The shaft carries a robot's thigh and brings it the torque of a gearmotor. Positions are along the axis from the thigh's middle, plus toward the motor.

- Thigh block: 8 mm bore from -11 to 11, with two M3 cross bolts at -6 and 6 that pass through the shaft.
- Two ball bearings with 8 mm bore; the outer faces of their inner rings lie at -19.7 and 19.7, with spacers up to the block.
- Coupling hub: 8 mm bore, 10 mm long, starting at 21.6, clamped and fitted with a 2 x 2 x 10 key.
- At the minus end, a 10 mm cap with an M4 screw must clamp the whole row of inner rings.
- Torque 4.5 N m, reversing; about 10 N m in a rare crash. Each bearing carries 125 N.
- Two shafts a year, dry lab.

The bores make this an 8 mm shaft, turned to 7.99 so that it slides in. A 10 mm collar, 1.9 mm thick, fills the gap from the bearing at 19.7 to the coupling at 21.6, and is the shoulder against which the cap pulls the rings. The other end stops 0.3 mm short of the ring's face, so the cap meets the ring and not the shaft.

The M4 thread is 8 mm deep, and its 3.3 mm core runs right through. At 4.5 N m the hollow section sees 46 MPa of shear. The 3.1 mm cross holes are the weak section: holes so wide for their shaft see about 4.8 times as much at their edges, 221 MPa. That is under the 240 or so at which 303 yields, but the torque reverses, and machined 303 endures only some 200 MPa in the long run: a shaft of 303 could crack there in time. A crash at 10 N m gives 102 MPa in the plain section, which 303 would bear, but 490 at the hole edges, where it would yield locally. The shaft is therefore of 17-4PH, bought aged to H1150, which yields at 725 MPa or more and endures some 270, about a fifth more than the hole edges see at 4.5 N m.

17-4PH is harder to cut than 303, but like it needs no coating on its seats. It isn't heat-treated again after machining. After turning, the keyway, 1.2 mm deep, and the cross holes are milled.

The model, in CadQuery:

```python
"""Hip shaft. Along z, which points outward. The thread's core goes right through"""

import cadquery as cq

LEAD_IN = 0.5
PITCH = {2: 0.4, 3: 0.5, 4: 0.7, 5: 0.8, 6: 1}
LUG_GAP, LUG_T = 25, 6
LUG_OUT = LUG_GAP / 2 + LUG_T
HIP_BEARING = (8, 16, 18)
BEARING_FLANGE = 1.1
FLANGE_GAP = 0.1  # under each flange: the inner rings of a pair meet their spacers first, so that clamping them doesn't load the balls
BEARING_PROUD = BEARING_FLANGE + FLANGE_GAP
SHAFT_PLAY = 0.01
COLLAR_D = 10
COLLAR_T = 1.9
SHAFT_THREAD = 8
COLLAR_Y = LUG_OUT + BEARING_PROUD
SHAFT_START = 0.3 - COLLAR_Y  # short of the bearing's face, so that the end cap clamps the inner rings
COUPLING_HUB = 10
KEY_W = 2
KEY_L = COUPLING_HUB
KEY_DEPTH = 1.2
COUPLING_Y = COLLAR_Y + COLLAR_T
SHAFT_END = COUPLING_Y + COUPLING_HUB
CROSS_BOLT_Y, CROSS_BOLT_D = (-6, 6), 3.1  # these holes are the weak section: for them the shaft is of 17-4PH, aged to H1150
HIP_SHAFT_THREAD = 4


def barrel(d, z0, z1):
    return cq.Workplane("XY", origin=(0, 0, z0)).circle(d / 2).extrude(z1 - z0)


def keyway(d, z):
    """On the +x side of a shaft along z. Its round ends lie beyond the key's square ones."""
    return (
        cq.Workplane("YZ", origin=(d / 2 - KEY_DEPTH, 0, z))
        .slot2D(KEY_L + KEY_W, KEY_W, 90)
        .extrude(d / 2)
    )


cross_holes = (
    cq.Workplane("YZ")
    .pushPoints([(0, z) for z in CROSS_BOLT_Y])
    .circle(CROSS_BOLT_D / 2)
    .extrude(HIP_BEARING[0] / 2, both=True)
)

shaft = (
    barrel(HIP_BEARING[0] - SHAFT_PLAY, SHAFT_START, SHAFT_END)
    .faces("<Z or >Z")
    .edges()
    .chamfer(LEAD_IN)
    .union(barrel(COLLAR_D, COLLAR_Y, COUPLING_Y))
    .cut(keyway(HIP_BEARING[0], COUPLING_Y + COUPLING_HUB / 2))
    .cut(barrel(HIP_SHAFT_THREAD - PITCH[HIP_SHAFT_THREAD], SHAFT_START, SHAFT_END))
    .cut(barrel(HIP_SHAFT_THREAD, SHAFT_START, SHAFT_START + SHAFT_THREAD))
    .cut(cross_holes)
)

result = shaft
```
